This is the first link of a prosthetic finger, with 38 mm from knuckle axis to middle joint. At the knuckle it straddles a housing 10.2 mm wide, with a drum of 8 mm radius and a round ridge on the back that reaches 14.4 mm from the axis, and swings 90°. With the finger straight, the housing's boss for the rope's end, 2.3 mm in radius, stands 10.3 mm up the finger and 2.4 mm behind the axis. Two steel liners, 1.2 mm thick, start 5.4 mm from the middle and bring in 1.5 N m together; each is a 13.4 mm disc with a tail 6 mm wide that reaches 12 mm up the finger. Drive discs 11.5 mm across lie flush at ±8.4 mm, and their dogs turn the liners. At the middle joint it holds a tongue 7.8 mm wide and 5.2 mm in radius, on a 4 mm pin with a 5 mm head and an M2 countersunk screw opposite. A coil spring of 0.6 mm wire in the tongue opens the tip; its 9 mm leg points to the knuckle and presses on the link's back wall, 4.25 mm behind the pin's axis. A 1 mm rope crosses inside from the back of the knuckle to the palm side of the joint. Neighbouring fingers stand 18.4 mm away. Yearly need: 400, plus 200 each at 42 and 34 mm.

The link is a fork at both ends with a slanting rope channel between, and it comes in three lengths. Printing in PA12 makes all of these without tools; a mould would need cores from several sides for each length.

The knuckle fork is 16.8 mm wide, which leaves room beside the next finger. Its cheeks are 3 mm thick, with 0.3 mm of clearance to the housing. The liners are let into them, with 1.8 mm of nylon outside near the knuckle; as the link narrows, this thins to 0.9 mm at the tails' ends.

Nylon alone would be crushed by the drive, so the liners' tails spread the torque. 0.75 N m at about 9.4 mm is 80 N on 5.3 × 1.2 mm, or 13 MPa, even if the bond carries nothing.

The waist narrows to 13.3 mm. At the middle joint a slot 8.2 mm wide takes the tongue between cheeks of 2.95 mm, and the pin's head and screw are sunk flush. The palm side is open there, so the tip can fold in. An arch cut in the back clears the housing's ridge.

The model, in build123d:

```python
"""Proximal segment."""

import math
from bisect import bisect
from collections import namedtuple
from itertools import accumulate
from build123d import *

VALLEYS, VALLEY_HALF = (-19, 0.6, 20.5), 9
MODULE = 0.6
TEETH = 20
WORM_PITCH_D = 6.8
WORM_Y = -(MODULE * TEETH + WORM_PITCH_D) / 2
HOUSING_HALF, DRUM_R, RIDGE_ROUND = 5.1, 8, 5
RIDGE_R = RIDGE_ROUND - WORM_Y
DISC_D = 11.5
LINER_X, LINER_T, LINER_R, LINER_TAIL = 5.4, 1.2, 6.7, (6, 12)  # a steel plate in each cheek of a fork takes the dogs
FORK_HALF, FORK_GAP = 8.4, 0.3
FORK_ARCH, FORK_ARCH_TILT, FORK_BEVEL = (-9.9, 2.3), 24, 0.6  # the centre of the fork's arch on the finger's back, and its bevelled edge
ANCHOR = (-2.4, 10.3)
ANCHOR_R = 2.3
Finger = namedtuple("Finger", "knuckle splay arch proximal distal")
FINGERS = {"index": Finger((30.1, 0.5, 84.3), 7, -7, 38, 39.5), "middle": Finger((10.6, -2.1, 85.5), 2.3, 0, 42, 43.5),
           "ring": Finger((-8.7, -1.6, 84), 0, 5, 38, 39.5), "little": Finger((-27.1, 2.4, 80), -4.7, 12, 34, 37)}
HINGE_R, HINGE_HALF, TONGUE_R, TONGUE_HALF = 5.5, 7.05, 5.2, 3.9
PIN_D = 4
PIN_END = 5.7
PIN_HEAD_D = 5
PIN_HEAD_T = 0.8
COIL_R = 3.95
COIL_WIRE = 0.6
SUNK_HEADS = {1.6: (3, 0.9), 2: (4.48, 1.3), 2.5: (5.6, 1.5), 3: (6.72, 2)}  # ISO 10642, and ISO 14581 for M1.6: head across, key
CLEAR = {1.6: 1.8, 2: 2.2, 2.5: 2.7, 3: 3.2}


def facing(origin, normal, x_dir=None):
    """The place whose z points along normal."""
    return (Plane(origin, x_dir, normal) if x_dir else Plane(origin, z_dir=normal)).location


def polar(r, angle, centre=(0, 0)):
    return centre[0] + r * math.cos(math.radians(angle)), centre[1] + r * math.sin(math.radians(angle))


def wrap(*circles):
    """The face inside a band laid round circles (u, v, r), given anticlockwise; r = 0 is a corner."""
    spans = []
    for (u0, v0, r0), (u1, v1, r1) in zip(circles, circles[1:] + circles[:1]):
        out = math.degrees(math.atan2(v1 - v0, u1 - u0) - math.acos((r0 - r1) / math.hypot(u1 - u0, v1 - v0)))
        spans.append((out, polar(r0, out, (u0, v0)), polar(r1, out, (u1, v1))))
    edges = []
    for (u, v, r), (came, _, start), (goes, end, onward) in zip(circles, spans[-1:] + spans, spans):
        if r:
            edges.append(Edge.make_three_point_arc(start, polar(r, came + (goes - came) % 360 / 2, (u, v)), end))
        edges.append(Edge.make_line(end, onward))
    return Face(Wire(edges))


def outline(*points):
    return Face(Wire.make_polygon(points))


def oval(z, x0, x1, y0, y1, n_back, n_palm, mid, valley=0, spans=14):
    """A section at height z, widest at y = mid. n: 2 is an ellipse, 6 nearly square."""
    x, half, edges = (x0 + x1) / 2, (x1 - x0) / 2, []
    for deep, n in ((y1 - mid, n_palm), (y0 - mid, n_back)):
        fine = []
        for k in range(601):
            c, s = math.cos(k * math.pi / 600), math.sin(k * math.pi / 600) * (0 < k < 600)
            r = (abs(c) ** n + s ** n) ** (-1 / n)
            u = x + half * r * c
            dip = sum(math.cos(math.pi / 2 * (u - v) / VALLEY_HALF) ** 2 for v in VALLEYS if abs(u - v) < VALLEY_HALF) * valley * (deep < 0)
            fine.append(Vector(u, mid + deep * r * s + dip, z))
        run = [0, *accumulate((b - a).length for a, b in zip(fine, fine[1:]))]
        spots = [(bisect(run, s := run[-1] * k / spans) - 1, s) for k in range(1, spans)]
        points = [fine[0], *(fine[i] + (fine[i + 1] - fine[i]) * ((s - run[i]) / (run[i + 1] - run[i])) for i, s in spots), fine[-1]]
        ways = [Vector(0, math.copysign(run[-1] / spans, deep) * sign, 0) for sign in (1, -1)]
        edges.append(Edge.make_spline(points, ways, parameters=list(range(spans + 1)), scale=False))
    return Wire(edges)


def even(rows, count):
    """Rows at even steps, on curves that pass through the given ones and never overshoot them."""
    steps = [math.hypot(b[0] - a[0], max(abs(v - u) for u, v in zip(a[1:5], b[1:5]))) for a, b in zip(rows, rows[1:])]
    rates = [[(v - u) / h for u, v in zip(a, b)] for a, b, h in zip(rows, rows[1:], steps)]
    slopes = [rates[0], *([2 * p * q / (p + q) if p * q > 0 else 0 for p, q in zip(a, b)] for a, b in zip(rates, rates[1:])), rates[-1]]
    out = []
    for i in range(count):
        s, k = i * sum(steps) / (count - 1), 0
        while k < len(steps) - 1 and s > steps[k]:
            s, k = s - steps[k], k + 1
        t, h = s / steps[k], steps[k]
        out.append([(1 + 2 * t) * (1 - t) ** 2 * a + t * (1 - t) ** 2 * h * p + t * t * (3 - 2 * t) * b + t * t * (t - 1) * h * q for a, b, p, q in zip(rows[k], rows[k + 1], slopes[k], slopes[k + 1])])
    return out


def body(rows, count, spans=14):
    return Solid.make_loft([oval(*row, spans=spans) for row in even(rows, count)])


def barrel(z, r, half, n, sign):
    """Rows that close a link round an x axis at height z."""
    return [(z + sign * r * math.sqrt(1 - f * f), -half + edge, half - edge, -r * f, r * f, n, n, 0) for f, edge in ((0.14, 1.7), (0.35, 1.1), (0.55, 0.45), (0.75, 0.1), (0.92, 0))][::-sign]


def prism(face, plane, start, end):
    """A face in a plane's coordinates, drawn out along its normal."""
    return Solid.extrude(plane.offset(start) * face, plane.z_dir * (end - start))


def rod(d, start, end):
    along = Vector(end) - Vector(start)
    return Solid.make_cylinder(d / 2, along.length, Plane(start, z_dir=along))


def block(x, y, z):
    return Solid.make_box(x[1] - x[0], y[1] - y[0], z[1] - z[0], Plane((x[0], y[0], z[0])))


def turned(*profile):
    """A solid of revolution about z through points (diameter, z)."""
    return Solid.revolve(outline(*[(d / 2, 0, z) for d, z in profile]), 360, Axis.Z)


def countersink(size, origin, normal, depth):
    """Clearance hole and seat of a countersunk screw whose head lies flush at origin."""
    head = SUNK_HEADS[size][0] + 0.04
    return facing(origin, normal) * turned((0, 2), (head, 2), (head, 0), (CLEAR[size], (CLEAR[size] - head) / 2), (CLEAR[size], -depth), (0, -depth))


def ridge_envelope(gap):
    """The half-round ridge over the worm, carried on round the knuckle axis."""
    with BuildPart() as part:
        with BuildSketch(Plane.YZ):
            add(wrap((0, 0, RIDGE_R + gap), (0, -30, RIDGE_R + gap)))
        extrude(amount=HOUSING_HALF + gap, both=True)
        fillet([e for f in part.faces().filter_by(Axis.X) for e in f.edges()], RIDGE_ROUND + gap)
    return part.part


def housing_side(gap):
    """The drum round the wheel and the tendon's anchor, seen along the axis."""
    return wrap((0, 0, DRUM_R + gap), (*ANCHOR, ANCHOR_R + gap), (-15, ANCHOR[1] + ANCHOR_R + gap, 0), (-15, -DRUM_R - gap, 0))


def proximal_body(length):
    w = FORK_HALF
    rows = [(0, -w, w, -8.8, 8, 5, 6, 0), (4, -w, w, -10.8, 7.7, 4.6, 6, 0), (8, -8.15, 8.15, -12.6, 7.2, 3.6, 5.5, 0), (11, -7.7, 7.7, -13.2, 6.8, 3.2, 5, 0), (15, -7.1, 7.1, -12.3, 6.4, 3.1, 4.6, 0),
            (0.58 * length, -6.65, 6.65, -9.8, 6, 3.1, 4.6, 0), (0.8 * length, -6.85, 6.85, -6.9, 5.9, 3.4, 4.6, 0), (length, -HINGE_HALF, HINGE_HALF, -5.6, 5.6, 4, 4.4, 0)]
    return body(barrel(0, DRUM_R, w, 5.5, -1) + rows + barrel(length, HINGE_R, HINGE_HALF, 4, 1), 34)


def liner_outline(gap):
    """A ring round the dogs, and a tail that spreads their torque into the segment."""
    wide, reach = LINER_TAIL
    with BuildSketch() as sketch:
        Circle(LINER_R + gap)
        RectangleRounded(wide + 2 * gap, reach + gap, 1, align=(Align.CENTER, Align.MIN))
    return sketch.sketch.face()


length = FINGERS["index"].proximal

slot, leg = TONGUE_HALF + 0.2, -COIL_R - COIL_WIRE / 2
with BuildPart() as fork:
    extrude(Plane.YZ * housing_side(FORK_GAP + 0.1), FORK_HALF, both=True)
    add(block((-FORK_HALF, FORK_HALF), (-16, 12), (-12, 7.4)))
    add(ridge_envelope(FORK_GAP), mode=Mode.INTERSECT)
with BuildPart() as part:
    add(proximal_body(length))
    add(fork.part, mode=Mode.SUBTRACT)
    arch, r = Pos(0, *FORK_ARCH) * Rot(90 + FORK_ARCH_TILT, 0, 0), HOUSING_HALF + FORK_GAP - FORK_BEVEL
    add(Solid.make_loft([arch * Pos(0, 0, out - 2 * FORK_BEVEL) * wrap((0, 0, r + out), (0, -12, r + out)).outer_wire() for out in (0, 4)], True), mode=Mode.SUBTRACT)
    # the tendon's way, and the open channel on the palm side
    add(prism(outline((-8, 7), (3.6, 7), (3.6, length), (leg, length), (leg, length - 11)), Plane.YZ, -2.9, 2.9), mode=Mode.SUBTRACT)
    with BuildSketch(Plane.XZ.offset(-leg)):
        with Locations((0, length - 15.5)):
            RectangleRounded(2 * slot, 30, 1.5, align=(Align.CENTER, Align.MIN))
    extrude(amount=-14, mode=Mode.SUBTRACT)
    with BuildSketch(Plane.XZ):
        with Locations((0, length - 3.8)):
            RectangleRounded(2 * slot, 20, 1, align=(Align.CENTER, Align.MIN))
    extrude(amount=12, mode=Mode.SUBTRACT)
    add(rod(2 * TONGUE_R + 0.6, (-slot, 0, length), (slot, 0, length)), mode=Mode.SUBTRACT)
    extrude(Plane.YZ * liner_outline(0.05), LINER_X + LINER_T + 0.02, both=True, mode=Mode.SUBTRACT)
    add(rod(DISC_D + 0.22, (-10, 0, 0), (10, 0, 0)), mode=Mode.SUBTRACT)
    add([rod(PIN_D + 0.1, (-PIN_END - 0.05, 0, length), (10, 0, length)), rod(PIN_HEAD_D + 0.2, (HINGE_HALF - PIN_HEAD_T, 0, length), (10, 0, length))], mode=Mode.SUBTRACT)
    add(countersink(2, (-HINGE_HALF, 0, length), (-1, 0, 0), 3), mode=Mode.SUBTRACT)

result = part.part
```
